The customer's logo, printed 30 mm square, needs a plate in the middle of a cable duct's cover.

The cover is flat powder-coated steel, 51 mm high, with no holes near its middle. The nearest clips begin 77.6 mm to either side of the middle and stand 2.4 mm proud of the cover; the plate shouldn't stand further out than they do, as they set the product's depth. It bears no load, but hands brush over it whenever the cover is opened. It sits outside the duct, away from the cords, in dry rooms. We need 20,000 a year as cheaply as possible, and our steel-rule dies cut plastic up to 2 mm thick.

A flat plate needs no mould, so I cut it from ABS strip on a steel-rule die, which is the cheaper tool. Thickness is 2 mm: the most that the die cuts, and 0.4 mm less than the clips stand out, so the badge adds nothing to the depth.

It is 36 mm square, which leaves a 3 mm margin round the logo and 7.5 mm of cover above and below. The corners are rounded to 2.5 mm, so that passing hands don't catch on them. The back is plain and flat for an adhesive film, and the cover needs no holes for it.

CAD program (FreeCAD, mm):

```python
"""Badge. Blank plaque. Origin: the middle of its back."""

import FreeCAD as App
import Part
from FreeCAD import Vector

BADGE, BADGE_T, BADGE_R = 36, 2, 2.5

plaque = Part.makeBox(BADGE, BADGE_T, BADGE, Vector(-BADGE / 2, -BADGE_T, -BADGE / 2))
corners = [e for e in plaque.Edges if abs(e.tangentAt(e.FirstParameter).y) > 0.99]
result = plaque.makeFillet(BADGE_R, corners)

Part.show(result)
```
